Each of 20 tape feeders, slid forward by hand on a trolley's table, must end against a common stop at the front face of the 20 mm thick aluminium table, with its nose pin held sideways in a 4 mm notch. From the table's top front edge as datum, the slots lie at 21 mm pitch, symmetrical about the middle; the pins come in 12 to 20 mm above it, and the front face has M5 threads 73.5 and 199.5 mm and 8 mm dowels 136.5 mm either side of the middle, all 10 mm below it. On a 10 degree slope the feeders lean on the stop with 174 N in all, side bars leave 269 mm either side of the middle, the trolley works at 15 to 35 °C, and 150 are needed a year.

One bar for all slots puts every nose on the same plane and every notch at the right pitch, which 20 single stops would each have to be set for. It is sawn from 42CrMo4 and its notches are milled. Nitriding makes the faces hard against repeated contact and distorts a 456 mm long bar little. The flat faces are then ground.

The bar is 40 mm high: 20 mm against the table's edge and 20 mm above it. The notches are 4 mm wide and 8 mm deep, open at the top, and flare to 7 mm at the feeder's side so that a pin slightly off centre finds its way in. There is one more notch beyond each end slot.

A round 8.03 mm hole on one dowel lines the notches up with the slots, an oblong hole on the other keeps the bar level, and four M5 screws clamp the bar. If the 174 N acts at the top edge, the bar pries about its foot and each screw takes 174 x 40 / 10 / 4 = 174 N, which is little for M5.

Two round holes would leave m6 dowels at most 0.024 mm of play. From 20 to 35 °C the aluminium table outgrows the steel bar by 273 x 15 x 0.0000115 = 0.047 mm between the dowels, so they would bind. The oblong hole is therefore 8.03 mm high and 8.5 mm long along the bar, which leaves its dowel (8.5 - 8.015) / 2 = 0.24 mm either way.

CAD program (CadQuery, mm):

```python
"""Front stop. The table's top front edge lies at y = 0, z = 20; the feeders come from -y."""

import cadquery as cq

CLEAR = {3: 3.4, 4: 4.5, 5: 5.5, 6: 6.6, 8: 9}
PITCH, SLOTS = 21, 20
GUIDE_X = [(i - SLOTS / 2) * PITCH for i in range(SLOTS + 1)]
SLOT_X = [x + PITCH / 2 for x in GUIDE_X[:-1]]
TABLE_T = 20
SLIP = 0.03
COMB_L, COMB_T, COMB_H, NOTCH_W, NOTCH_H, NOTCH_LEAD = 456, 14.8, 40, 4, 8, 1.5
NOTCH_X = [SLOT_X[0] - PITCH, *SLOT_X, SLOT_X[-1] + PITCH]
COMB_SCREW_X, COMB_DOWEL_X = [SLOT_X[i] for i in (0, 6, 13, 19)], [SLOT_X[3], SLOT_X[16]]
INSERT_DOWEL, OBLONG = 8, 8.5  # one dowel hole is oblong, as the aluminium table outgrows the steel bar


def drill(xs, d):
    return (
        cq.Workplane("XZ", origin=(0, 0, TABLE_T / 2))
        .pushPoints([(x, 0) for x in xs])
        .circle(d / 2)
        .extrude(-COMB_T)
    )


notches = (
    cq.Workplane("XZ")
    .pushPoints([(x, COMB_H - NOTCH_H / 2) for x in NOTCH_X])
    .rect(NOTCH_W, NOTCH_H)
    .extrude(-COMB_T)
)
leads = (
    cq.Workplane("XY", origin=(0, 0, COMB_H))
    .pushPoints([(x, 0) for x in NOTCH_X])
    .polygon(4, NOTCH_W + 2 * NOTCH_LEAD)
    .extrude(-NOTCH_H)
)

oblong_hole = (
    cq.Workplane("XZ", origin=(COMB_DOWEL_X[1], 0, TABLE_T / 2))
    .slot2D(OBLONG, INSERT_DOWEL + SLIP)
    .extrude(-COMB_T)
)

result = (
    cq.Workplane("XY")
    .box(COMB_L, COMB_T, COMB_H, centered=(True, False, False))
    .cut(notches)
    .cut(leads)
    .cut(drill(COMB_SCREW_X, CLEAR[5]))
    .cut(drill(COMB_DOWEL_X[:1], INSERT_DOWEL + SLIP))
    .cut(oblong_hole)
)
```
